A shell on the outer side of the left thigh passes a lifting aid's push to a strap. 200 a year.

Datum: the cuff's upright axis; heights are below the hip hinge pin, cuff at its lowest setting.
- Pad: lies on a face of 78 mm radius, round the side and rear of the thigh.
- Bar: 20 mm fore and aft by 12 mm, centred 86.35 mm out. The shell slides on it by 40 mm.
- Room: heights 78 to 369 mm; up to 115 mm out from the axis.
- Two strap loops at 318 mm, on seats 85 mm out, at 31 degrees forward and 112 degrees rearward of straight out; two M3 screws each, 34 mm apart.
- Load: 40 N at a loop.
- Lock button at 358 mm, running fore and aft through the bar's centre: 12 mm head in front with 3 mm of stroke, 4 mm stem, 7 mm spring seated 13 mm ahead of the centre, 8.5 mm collar behind.
- Sweat, sun, -10 to 40 °C; should breathe.

The shape is hollow, curved and handed, and 200 a year won't repay a mould, so it is printed in ASA, which stands sun. It prints on its foot, 180 mm tall.

The wall is 2 mm. A hollow rib, up to 30 mm beyond the pad face, houses the bar in a sleeve with 0.35 mm of play all round. The rear wing has three windows for air, and that costs strength. At the first, 58 mm of bare wall would see 40 x 74 / (58 x 2² / 6) = 77 MPa, too much for ASA. A rib along the wing's foot, 10 mm deep and 3 mm thick at its edge, brings that down to about 22 MPa.

The loops screw into heat-set inserts in thickened seats, sloped beneath so that they need no support. The button's bores lie flat in the print, so the three wider ones have a gabled roof with a short bridge. A boss 16 mm wide guides the button's head.

The part in FreeCAD (millimetres):

```python
"""Left thigh shell."""

import math
import FreeCAD as App
import Part
from FreeCAD import Vector

BAR_W = 20
BAR_T = 12
CUFF_R = 78
SHELL_T = 2
SHELL_BEAD = 2.4
SLEEVE_WALL = 1.6
BAR_PLAY = 0.35
SHELL_ROWS = [(-368, 30, 116, 20), (-345, 37, 118, 22), (-300, 38, 120, 26), (-280, 37, 108, 28), (-255, 33, 72, 30), (-225, 27, 42, 28), (-200, 21, 26, 23), (-188, 17, 17, 20)]
RIB_ANGLE, RIB_ROOF = 22, -212
RIB_VENTS, RIB_VENT_AT, RIB_VENT_ANGLE, RIB_VENT_W = [(-250, -266), (-284, -314)], (17.6, 8), 55, 3
RIB_EYE = (12.5, -261), (10.5, -258)  # a small slanted vent ahead of them: its middle and one end, across and high
RIB_BEAD, RIB_BEAD_R = [(-194, 1.1), (-208, 1.15), (-222, 1.1), (-237, 0.8), (-250, 0.45), (-263, 0.1)], 1.3  # height, and station on the rib's line: 0 is its root, 2 its crest
WING_WINDOWS, WING_WINDOW_W, WING_WINDOW_FOOT = [(56, -278), (75, -290), (94, -298)], 18, -348  # angle, top
WING_RIB, WING_RIB_ARC = (10, 3), (8, 112)  # along the foot of the rear wing: depth and thickness, angles
CUFF_STRAP_Z = -318
LOOP_ANGLES = (-31, 112)
LOOP_SEAT = 85
LOOP_SCREWS = 34
LOOP_ROOT = 6
BUTTON_Y, BUTTON_D, BUTTON_T, BUTTON_FACE, BUTTON_TRAVEL, BUTTON_STEM = -358, 12, 4, 26, 3, 4
COLLAR_FLANGE = (8.5, 5.5)
BUTTON_SPRING = dict(wire=0.6, outer=7, active_coils=4, free_length=14, fitted_length=9)
BAR_OFFSET = CUFF_R + SHELL_T + BAR_PLAY + BAR_T / 2


def sin(angle):
    return math.sin(math.radians(angle))


def cos(angle):
    return math.cos(math.radians(angle))


def polar(radius, angle):
    return radius * cos(angle), radius * sin(angle)


def even(points):
    """Points of one half, and those of the other half after them."""
    return [*points, *((-x, y) for x, y in points[::-1] if x)]


def plane(origin, x_dir, z_dir):
    """The placement of a profile drawn in XY."""
    x_dir, z_dir = Vector(*x_dir), Vector(*z_dir)
    return App.Placement(Vector(*origin), App.Rotation(x_dir, z_dir.cross(x_dir), z_dir, "ZXY"))


def polygon(points):
    """A flat face with these corners."""
    corners = [Vector(*point) for point in points]
    return Part.Face(Part.makePolygon(corners + corners[:1]))


def slot(middle, end, width):
    """A slot in XY, from its middle and the centre of one end."""
    middle, end = Vector(*middle), Vector(*end)
    far = middle * 2 - end
    along = (end - middle).normalize() * (width / 2)
    across = Vector(-along.y, along.x, 0)
    outline = [
        Part.LineSegment(far + across, end + across),
        Part.Arc(end + across, end + along, end - across),
        Part.LineSegment(end - across, far - across),
        Part.Arc(far - across, far - along, far + across),
    ]
    return Part.Face(Part.Wire([curve.toShape() for curve in outline]))


def spline(points, **options):
    curve = Part.BSplineCurve()
    curve.interpolate(Points=[Vector(*point) for point in points], **options)
    return curve


def loop_places():
    """The two strap loops on the left shell; x points away from the shell's middle, z outward."""
    return [plane((*polar(LOOP_SEAT, angle), CUFF_STRAP_Z), polar(1, angle + turn), polar(1, angle)) for angle, turn in zip(LOOP_ANGLES, (-90, 90))]


def rib_line(height, front, crest, wall=0):
    """The rib's outer face at one height, or its inner face."""
    angle, shoulder = min(front - 3, RIB_ANGLE) - 2 * wall, max(CUFF_R + crest - 5, BAR_OFFSET + BAR_T / 2 + SHELL_T) - wall
    half = [(*polar(CUFF_R + SHELL_T, angle), height), (shoulder, BAR_W / 2 + 2 - wall / 2, height)]
    return spline([*((x, -y, z) for x, y, z in half), (CUFF_R + crest - wall, 0, height), *half[::-1]], Parameters=[0.0, 1.0, 2.0, 3.0, 4.0])


def shell_section(height, front, rear, crest):
    """The shell at one height: two wings with beaded edges, and between them the rib that holds the bar."""
    outer, rib = CUFF_R + SHELL_T, min(front - 3, RIB_ANGLE)

    def at(radius, angle):
        return Vector(*polar(radius, angle), height)

    wings = []
    for side, edge in ((-1, front), (1, rear)):
        bead = max(edge - 6, (rib + edge) / 2)
        inside, outside = [Part.Arc(*(at(radius, side * angle) for angle in (rib, (rib + end) / 2, end))) for radius, end in ((CUFF_R, edge), (outer, bead))]
        wings.append([
            outside,
            Part.Arc(at(outer, side * bead), at(outer + SHELL_BEAD * (edge - bead) / 6, side * (edge - 0.3 * (edge - bead))), at(CUFF_R + 0.6 * SHELL_T, side * (edge + 0.3))),
            Part.LineSegment(at(CUFF_R + 0.6 * SHELL_T, side * (edge + 0.3)), at(CUFF_R, side * edge)),
            inside,
        ])
    front_wing, rear_wing = wings
    back = Part.Arc(at(CUFF_R, rib), at(CUFF_R, 0), at(CUFF_R, -rib))
    return Part.Wire([curve.toShape() for curve in [rib_line(height, front, crest), *rear_wing, back, *front_wing[::-1]]])


def rib_room(height, front, crest):
    line = rib_line(height, front, crest, SHELL_T)
    back = Part.Arc(line.EndPoint, Vector(CUFF_R + SHELL_T, 0, height), line.StartPoint)
    return Part.Wire([line.toShape(), back.toShape()])


def rib_bead(row_at):
    """The raised line that sweeps from the rib's shoulder forward to its root."""
    rows = [(row_at(height), station) for height, station in RIB_BEAD]
    path = spline([rib_line(height, front, crest).value(station) for (height, front, _, crest), station in rows]).toShape()
    start = path.FirstParameter
    circle = Part.Circle(path.valueAt(start), path.tangentAt(start), RIB_BEAD_R)
    return Part.Wire([path]).makePipeShell([Part.Wire([circle.toShape()])], True, False)


def lying_hole(diameter):
    """Its roof is two slopes and a short bridge, so that it prints without support."""
    roof = [Vector(*point) for point in even([polar(diameter / 2, 45), polar(diameter / 2 / cos(22.5), 67.5)])]
    round_part = Part.Arc(roof[-1], Vector(0, -diameter / 2, 0), roof[0])
    return Part.Face(Part.Wire([*Part.makePolygon(roof).Edges, round_part.toShape()]))


def row_at(height):
    return (height, *(guide.value((height - foot) / (top - foot)).y for guide in guides))


foot, top = SHELL_ROWS[0][0], SHELL_ROWS[-1][0]
guides = [spline([(row[0], row[k]) for row in SHELL_ROWS], Parameters=[(row[0] - foot) / (top - foot) for row in SHELL_ROWS]) for k in (1, 2, 3)]
rows = [row_at(foot + (top - foot) * i / 30) for i in range(31)]
sleeve_t, sleeve_w = BAR_T + 2 * (BAR_PLAY + SLEEVE_WALL), BAR_W + 2 * (BAR_PLAY + SLEEVE_WALL)
sleeve = Part.makeBox(sleeve_t, sleeve_w, 2 * (top - foot), Vector(BAR_OFFSET - sleeve_t / 2, -sleeve_w / 2, 2 * foot - top))
button = plane((BAR_OFFSET, 0, BUTTON_Y), (-1, 0, 0), (0, 1, 0))
spring_seat = BUTTON_FACE - BUTTON_T - BUTTON_SPRING["fitted_length"]

shell = Part.makeLoft([shell_section(*row) for row in rows], True, False, False, 8)
room = Part.makeLoft([rib_room(height, front, crest) for height, front, _, crest in rows if height <= RIB_ROOF], True, False, False, 8)
shell = shell.cut(room.cut(sleeve))  # the rib is hollow round the bar's sleeve
bead = rib_bead(row_at)
shell = shell.fuse(bead).fuse(bead.mirror(Vector(0, 0, 0), Vector(0, 1, 0)))

# it stiffens the rear wing
wing_rib = polygon([(*polar(radius, WING_RIB_ARC[0]), foot + height) for radius, height in (
    (CUFF_R + 1, 0), (CUFF_R + SHELL_T + WING_RIB[0], 0), (CUFF_R + SHELL_T + WING_RIB[0], WING_RIB[1]), (CUFF_R + 1, WING_RIB[1] + 2))])
shell = shell.fuse(wing_rib.revolve(Vector(0, 0, 0), Vector(0, 0, 1), WING_RIB_ARC[1] - WING_RIB_ARC[0]))

for side in (1, -1):
    place = plane((CUFF_R + RIB_VENT_AT[0], side * RIB_VENT_AT[1], 0), polar(1, side * RIB_VENT_ANGLE + 90), polar(1, side * RIB_VENT_ANGLE))
    vents = [slot((0, (upper + lower) / 2), (0, upper), RIB_VENT_W) for upper, lower in RIB_VENTS]
    vents.append(slot(*[(side * across, height) for across, height in RIB_EYE], RIB_VENT_W))
    for vent in vents:
        shell = shell.cut(vent.extrude(Vector(0, 0, 12)).transformed(place.toMatrix()))

for angle, peak in WING_WINDOWS:
    outline = polygon([(0, WING_WINDOW_FOOT), *even([(WING_WINDOW_W / 2, WING_WINDOW_FOOT + 6), (WING_WINDOW_W / 2, peak - 12), (0, peak)])])
    window = outline.translated(Vector(0, 0, -2 * SHELL_T)).extrude(Vector(0, 0, 4 * SHELL_T))
    window = window.makeFillet(2, [e for e in window.Edges if abs(e.Vertexes[0].Z - e.Vertexes[-1].Z) > SHELL_T])
    place = plane(polar(CUFF_R, angle), polar(1, angle + 90), polar(1, angle))
    shell = shell.cut(window.transformed(place.toMatrix()))

# boss round the button
boss_y = BUTTON_FACE - 2
boss = Part.makeCylinder(BUTTON_D / 2 + SHELL_T, 2 * boss_y, Vector(BAR_OFFSET, -boss_y, BUTTON_Y), Vector(0, 1, 0))
boss = boss.fuse(Part.makeBox(BUTTON_D + 2, 2 * boss_y, BUTTON_Y - foot, Vector(BAR_OFFSET - BUTTON_D / 2 - 1, -boss_y, foot))).removeSplitter()
shell = shell.fuse(boss)

for seat in loop_places():
    # sloped beneath, so that it prints without support
    root = polygon([(-LOOP_ROOT, y, -depth) for depth, y in (
        (0, -LOOP_SCREWS / 2 - 5), (6.5, -LOOP_SCREWS / 2 - 12), (6.5, LOOP_SCREWS / 2 + 12), (0, LOOP_SCREWS / 2 + 5))])
    shell = shell.fuse(root.extrude(Vector(2 * LOOP_ROOT, 0, 0)).transformed(seat.toMatrix()))
    for y in (-LOOP_SCREWS / 2, LOOP_SCREWS / 2):
        hole = Part.makeCylinder(2, 5.5, Vector(0, y, -5.5))  # for heat-set inserts M3
        shell = shell.cut(hole.transformed(seat.toMatrix()))

bar_t, bar_w = BAR_T + 2 * BAR_PLAY, BAR_W + 2 * BAR_PLAY
shell = shell.cut(Part.makeBox(bar_t, bar_w, top - foot + 2, Vector(BAR_OFFSET - bar_t / 2, -bar_w / 2, foot - 1)))
shell = shell.cut(Part.makeCylinder(BUTTON_STEM / 2 + 0.3, BUTTON_FACE, Vector(BAR_OFFSET, 0, BUTTON_Y), Vector(0, -1, 0)))
for diameter, floor in ((COLLAR_FLANGE[0] + 0.5, BAR_W / 2), (BUTTON_SPRING["outer"] + 1, -spring_seat), (BUTTON_D + 0.6, BUTTON_T + BUTTON_TRAVEL - BUTTON_FACE)):
    hole = lying_hole(diameter).translated(Vector(0, 0, floor)).extrude(Vector(0, 0, math.copysign(BUTTON_FACE, floor)))
    shell = shell.cut(hole.transformed(button.toMatrix()))

result = shell.removeSplitter()
Part.show(result)
```
